In a hand pipette the thumb first meets a sprung stop, then a solid one. This part is the moving piece that gives both. Heights in mm from the fixed shelf below it.

- Rests upward against a nut at 19.5, whose underside spans Ø11.5 to Ø16.
- The plunger knob, Ø10.7 with a flat end, must be stopped at 15.55. Its end has a gate mark inside Ø9.
- Pressed harder, the part moves down 3 and lands on the shelf.
- Spring on the shelf: Ø14.4 outside, Ø12.2 inside, 21.5 free, 1.36 N/mm, 6.6 solid. It should push with about 10 N at rest.
- Hub on the shelf: Ø7.8, 6 high. A Ø5 rod passes through.
- Surrounding bore: Ø15.0 at the shelf, Ø15.3 at 18.5.
- Up to 40 N from the thumb.
- 30,000 a year.

The part is a cup on a tube. The cup catches the knob, the spring pushes under the cup, and the tube is the solid stop.

- The tube ends 3 mm above the shelf at rest. It lands on 48 mm², so 40 N gives 0.8 MPa.
- The cup's floor is 1.6 mm thick. Its underside holds the spring at 13.95 mm, and 7.55 mm × 1.36 N/mm = 10.3 N.
- The floor is lowered 0.4 mm inside Ø9.8, to keep the knob's gate mark from touching it and shifting the stop. The knob has 0.3 mm of side play in the Ø11.3 cup, so a mark that reaches Ø9 can stray 4.8 mm from the cup's axis. A recess of Ø9.1 would let it overlap the floor by 0.25 mm; Ø9.8 clears it by 0.1 mm. Even with 0.2 mm off its edge, the knob still lands on 7.9 mm², so 40 N gives 5 MPa, which acetal bears easily.
- The cup's mouth flares to Ø12.5 to lead the knob in.
- The tube's bore, Ø8.1 widening to Ø8.4 at its end, surrounds the hub. The Ø14.2 cup clears the outer bore.

Acetal slides well and keeps its length under repeated landing. The mould parts at the floor, and both bores draft away from it.

The part in OpenSCAD (millimetres):

```openscad
// Stop sleeve. z = 0 is the tube's free end, which at rest is 3 above the shelf.
// shelf_z (the shelf's underside), nut_z and knob_z (the knob's end, plunger up) are heights above the end of the pipette's tip.

$fn = 96;

stroke = 10.45;
blow_out = 3;
shelf_z = 216.5;
nut_z = 238.5;
knob_z = 245;
shelf_t = 2.5;
hub_d = 7.8;
nut_bore = 11.3;
stop_d = 14.2;
web = 1.6;
stop_z = shelf_z + shelf_t + blow_out;
floor_z = knob_z - stroke;

floor_h = floor_z - stop_z;
rim = nut_z - stop_z;
r = stop_d / 2;
tube = hub_d / 2 + 0.15;
bore = nut_bore / 2;

function xy(point) = [point[0], point[1]];
function unit(v) = v / norm(v);

// Arc of the given radius in corner p, from the side towards a to the side towards b.
function fillet(a, p, b, radius) =
    let (
        u = unit(a - p),
        v = unit(b - p),
        half = acos(u * v) / 2,
        to_centre = unit(u + v),
        centre = p + to_centre * radius / sin(half),
        middle = atan2(-to_centre[1], -to_centre[0]),
        sweep = -sign(cross(u, v)) * (90 - half),
        steps = $fn / 4
    )
    [for (i = [0 : steps])
        let (angle = middle + sweep * (2 * i / steps - 1))
        centre + radius * [cos(angle), sin(angle)]];

// Half section of a round piece, from corners [radius, height] or [radius, height, fillet].
module profile(points) {
    n = len(points);
    polygon([
        for (i = [0 : n - 1])
            let (p = points[i])
            each len(p) > 2
                ? fillet(xy(points[(i + n - 1) % n]), xy(p), xy(points[(i + 1) % n]), p[2])
                : [p]
    ]);
}

module sleeve() {
    rotate_extrude()
        profile([
            [tube + 0.15, 0],
            [tube + web + 0.1, 0],
            [tube + web + 0.25, floor_h - web, 0.2],
            [r, floor_h - web],
            [r - 0.1, rim],
            [bore + 0.6, rim],
            [bore + 0.1, rim - 1.2],
            [bore, floor_h, 0.2],
            [tube + 0.85, floor_h],  // clears the knob's gate mark, side play included
            [tube + 0.75, floor_h - 0.4],
            [tube, floor_h - 0.4]
        ]);
}

sleeve();
```
